Inside the foot of an aluminium channel, a block must hold the lower steering bearing of a rover's leg and carry the fixed steering gear. The datum is the channel's bottom end on the steering axis. The channel is 33.5 mm wide inside with 2.3 mm walls; its web's inner face is at x = −16.75, its open edge at x = 19.05, and it can be drilled where needed. The bearing is a 6902, 15 × 28 × 7 mm, loaded sideways with up to 1.1 kN when driving and steering peak together. The gear closes the channel from below: its spigot, 27.96 mm in diameter and 1.5 high, centres it under the bearing, and four M3 screws at (±13, ±13) pass up to 16 N m. There is 36 mm of height free, up to the pins that stand out of the side walls. The bearing must be square to the channel. The year's need is four.

Bearing and gear must share one axis, so their seat is one bore, cut from below in the same holding as the gear's screw holes. The block is milled from 6061-T6.

The seat is 27.98 mm, a light press for the bearing, and 8.5 mm deep: 7 for the bearing and 1.5 for the gear's spigot, which also keeps the bearing in. Above it a 25 mm bore leaves a shoulder for the outer ring.

The block is 33.2 mm wide, 0.15 mm a side less than the channel, so it slides in. Two M3 screws draw it against the web, which squares it one way, and two more tie the side walls to it. Sideways the play would let it lean by 0.3 / 15, about 1°, so the block and the channel's end stand together on a flat plate while these screws are tightened. Each gear screw takes 16 / (4 × 0.0184) = 217 N. The gear's holes are 8.5 mm deep and the side screws lie at 11.5 mm, clear above them, which leads to a thickness of 15 mm.

The part in CadQuery (millimetres):

```python
"""Lower bearing block."""

import cadquery as cq

CHANNEL = 38.1
CHANNEL_WALL = 2.3
GEAR_SPIGOT = 1.5
PILLOW_L, PILLOW_W, PILLOW_SCREW, PILLOW_CORNER = CHANNEL - 2 * CHANNEL_WALL, 33.2, 13, 1.5


class Pillow:
    """A bearing block in the upright; its seat opens downward."""

    def __init__(self, thick, bearing, sunk, bore, screws):
        self.thick = thick
        self.bearing = bearing  # bore, outside, width
        self.sunk = sunk  # from the block's underside to the bearing
        self.bore = bore  # of its shoulder
        self.screws = screws  # height of those that hold it in the channel

    @property
    def seat(self):
        """Diameter, N7, and depth."""
        return self.bearing[1] - 0.02, self.sunk + self.bearing[2]


LOWER_PILLOW = Pillow(15, (15, 28, 7), GEAR_SPIGOT, 25, 11.5)  # 6902, in which the spindle floats
PITCH = {3: 0.5}


def tapped(m, thread):
    return m - PITCH[m], m, thread, thread + 3 * PITCH[m]


pillow = LOWER_PILLOW

seat, depth = pillow.seat
screw = tapped(3, 7)

block = (
    cq.Workplane("XY")
    .box(PILLOW_L, PILLOW_W, pillow.thick, centered=(True, True, False))
    .edges("|Z")
    .fillet(PILLOW_CORNER)
    .faces("<Z")
    .workplane(origin=(0, 0, 0))
    .cboreHole(pillow.bore, seat, depth)
    .faces("<Z")
    .edges(cq.selectors.RadiusNthSelector(-1))
    .chamfer(0.3)
)

# Two screws draw a block against the channel's web, which lines both seats up, and two tie the walls to it; the lower one carries the gear.
block = (
    block.faces("<X")
    .workplane(origin=(0, 0, pillow.screws))
    .pushPoints([(-PILLOW_SCREW, 0), (PILLOW_SCREW, 0)])
    .cboreHole(*screw)
)
for wall in ("<Y", ">Y"):
    block = (
        block.faces(wall)
        .workplane(origin=(PILLOW_SCREW, 0, pillow.screws))
        .cboreHole(*screw)
    )
block = (
    block.faces("<Z")
    .workplane(origin=(0, 0, 0))
    .rarray(2 * PILLOW_SCREW, 2 * PILLOW_SCREW, 2, 2)
    .cboreHole(*screw)
)

result = block
```
